Three of these shafts, turning in step at up to 2,000 rpm, drive two discs of a robot reducer in opposed orbits of 1.1 mm. If one is out of step, the gear locks. We need 6,000 a year.

Everything is symmetrical about z = 0:

- **Gear:** 6 wide, centred; internal 20° involute spline of module 0.7 with 36 places, Ø23.9 over its teeth and Ø27 at its roots, one space blocked. It slides on from one end.
- **Washers:** 1 thick, bore 20.1, against the gear.
- **Roller sets:** bore 20, 11 wide, centred at ±9.6; they run directly on the shaft, one on each throw.
- **Outer washers:** bore 16.1, 2.6 thick, between ±15.3 and ±18, with 0.5 chamfers.
- **Tapered bearings:** bore 12 with 0.3 chamfers, from ±18 to ±31, pressed on.

The gear brings 10.6 N m. Each disc pushes with 5.1 kN from the torque, and a further 3.9 kN turns with the shaft.

Rollers run on the throws, so the surface must be hard and the core tough: 16MnCr5, turned, carburised and ground.

The gear has to pass over an eccentric to reach the middle. An eccentric of Ø20 with 1.1 of throw sweeps Ø22.2, which clears the gear's Ø23.9. That is why the spline is large, Ø26.6 over its tips. It is 5 long and ends short of the gear's faces, so the washers lie flat on the gear.

Step is kept by a 2.5 mm slot in place of one spline tooth. The tools for throws, spline and grinding all locate in it, and the gear's blocked space fits nowhere else.

Ø16 collars carry the outer washers and give the cones a shoulder at ±18. The Ø12 journals are 0.012 tight. The grinding relief at each shoulder is only 0.2 deep, with an R0.5 root, because the journal bends most there.

The model, in build123d:

```python
"""Crankshaft."""

from math import acos, cos, degrees, pi, radians, sin, tan
from build123d import *

EDGE, SMALL_EDGE = 0.5, 0.3  # chamfers: on shaft ends and spline tips, and on eccentrics and collars
TIGHT = 0.012  # interference of a tapered bearing's inner ring on its journal: m5
RELIEF_W, RELIEF_DEPTH, RELIEF_R = 1.5, 0.2, 0.5  # grinding relief at a loaded shoulder; its round root stays under the mating bore's chamfer
THROW = 1.1
PRESSURE_ANGLE = 20
PLANET_W = 6
CRANK_END, CONE_BORE, CENTRE_HOLE_D, CENTRE_HOLE_ANGLE = 31, 12, 4, 60
JOURNAL_D = CONE_BORE + TIGHT
ECCENTRIC_D, ECCENTRIC_END, CRANK_ROOT_R = 20, 15.3, 0.5
COLLAR_D, CONE_SEAT = 16, 18  # the cone's shoulder
KEY_MODULE = 0.7
KEY_TEETH = 36
KEY_TIP_D = 26.6
KEY_PLAY = 0.01
KEY_END = 2.5
TIMING_W, TIMING_FLOOR, TIMING_ANGLE = 2.5, 10.8, 90


def polar(r, angle):
    return r * cos(radians(angle)), r * sin(radians(angle))


def section(*points):
    """Half of a round piece's section, from (radius, z) corners."""
    with BuildSketch(Plane.XZ) as half:
        with BuildLine():
            Polyline(*points, close=True)
        make_face()
    return half.sketch


def relief(d, shoulder, side):
    """The section of the groove in which a wheel runs out, on diameter d beside a shoulder; its root is filleted on the piece."""
    with BuildSketch(Plane.XZ) as half:
        with Locations((d / 2 - RELIEF_DEPTH, shoulder + side * RELIEF_W / 2)):
            Rectangle(2 * RELIEF_R, RELIEF_W, align=(Align.MIN, Align.CENTER))
        fillet(half.vertices().group_by(Axis.X)[0].sort_by(Axis.Y)[-1 if side > 0 else 0], RELIEF_R)
    return half.sketch


def tip_lead(d, z, side):
    """The section that chamfers the tips of teeth of diameter d at their end z, so that they slide into mesh."""
    return section((d / 2 - EDGE, z), (d / 2 + EDGE, z), (d / 2 + EDGE, z - side * 2 * EDGE))


def rims(part, z, *diameters):
    """The circular edges of these diameters at height z."""
    return [e for e in part.edges().filter_by(GeomType.CIRCLE) if abs(e.arc_center.Z - z) < 1e-3 and any(abs(2 * e.radius - d) < 1e-3 for d in diameters)]


def flank(module, teeth, shift, thinned, d0, d1, steps):
    """(radius, half the tooth's angle) along an involute flank, from diameter d0 to d1."""
    alpha = radians(PRESSURE_ANGLE)
    base = module * teeth / 2 * cos(alpha)
    half = (pi / 2 + 2 * shift * tan(alpha) - thinned / module) / teeth + tan(alpha) - alpha
    radii = [(d0 + (d1 - d0) * k / steps) / 2 for k in range(steps + 1)]
    rolls = [acos(min(1, base / r)) for r in radii]
    return [(r, degrees(half - tan(roll) + roll)) for r, roll in zip(radii, rolls)]


def root_d(module, teeth, shift):
    return module * (teeth - 2.5 + 2 * shift)


def tooth_places(teeth, without=None):
    """The angle of each tooth, from +X, less the one at the angle without."""
    return [360 * k / teeth for k in range(teeth) if 360 * k / teeth != without]


def toothed(module, teeth, shift, thinned, tip, z, root=None, without=None):
    """An involute outline at height z, with a tooth on +X."""
    root = root or root_d(module, teeth, shift)
    side, places = flank(module, teeth, shift, thinned, root, tip, 5), tooth_places(teeth, without)
    with BuildSketch(Plane.XY.offset(z)) as outline:
        with BuildLine():
            for at, following in zip(places, [*places[1:], 360]):
                rising = Spline(*[polar(r, at - a) for r, a in side])
                falling = Spline(*[polar(r, at + a) for r, a in reversed(side)])
                ThreePointArc(rising @ 1, polar(tip / 2, at), falling @ 0)
                ThreePointArc(falling @ 1, polar(root / 2, (at + following) / 2), polar(root / 2, following - side[0][1]))
        make_face()
    return outline.sketch


with BuildPart() as crank:
    Cylinder(JOURNAL_D / 2, 2 * CRANK_END)
    Cylinder(COLLAR_D / 2, 2 * CONE_SEAT)
    for side in (1, -1):
        with Locations((side * THROW, 0, side * (KEY_END + ECCENTRIC_END) / 2)):
            Cylinder(ECCENTRIC_D / 2, ECCENTRIC_END - KEY_END)
        chamfer(rims(crank, side * CRANK_END, JOURNAL_D), EDGE)
        chamfer(rims(crank, side * ECCENTRIC_END, ECCENTRIC_D) + rims(crank, side * CONE_SEAT, COLLAR_D), SMALL_EDGE)
        fillet(rims(crank, side * ECCENTRIC_END, COLLAR_D), CRANK_ROOT_R)
        revolve(relief(JOURNAL_D, side * CONE_SEAT, side), Axis.Z, mode=Mode.SUBTRACT)
        fillet(rims(crank, side * CONE_SEAT, JOURNAL_D - 2 * RELIEF_DEPTH), RELIEF_R)
        deep = CENTRE_HOLE_D / 2 / tan(radians(CENTRE_HOLE_ANGLE / 2))
        revolve(section((0, side * CRANK_END), (CENTRE_HOLE_D / 2, side * CRANK_END), (0, side * (CRANK_END - deep))), Axis.Z, mode=Mode.SUBTRACT)
    extrude(toothed(KEY_MODULE, KEY_TEETH, 0, KEY_PLAY, KEY_TIP_D, -KEY_END), 2 * KEY_END)
    for side in (1, -1):
        revolve(tip_lead(KEY_TIP_D, side * KEY_END, side), Axis.Z, mode=Mode.SUBTRACT)
        fillet(rims(crank, side * KEY_END, ECCENTRIC_D), CRANK_ROOT_R)
    with PolarLocations(TIMING_FLOOR, 1, TIMING_ANGLE):
        Box(KEY_TIP_D / 2, TIMING_W, PLANET_W, align=(Align.MIN, Align.CENTER, Align.CENTER), mode=Mode.SUBTRACT)

result = crank.part
```
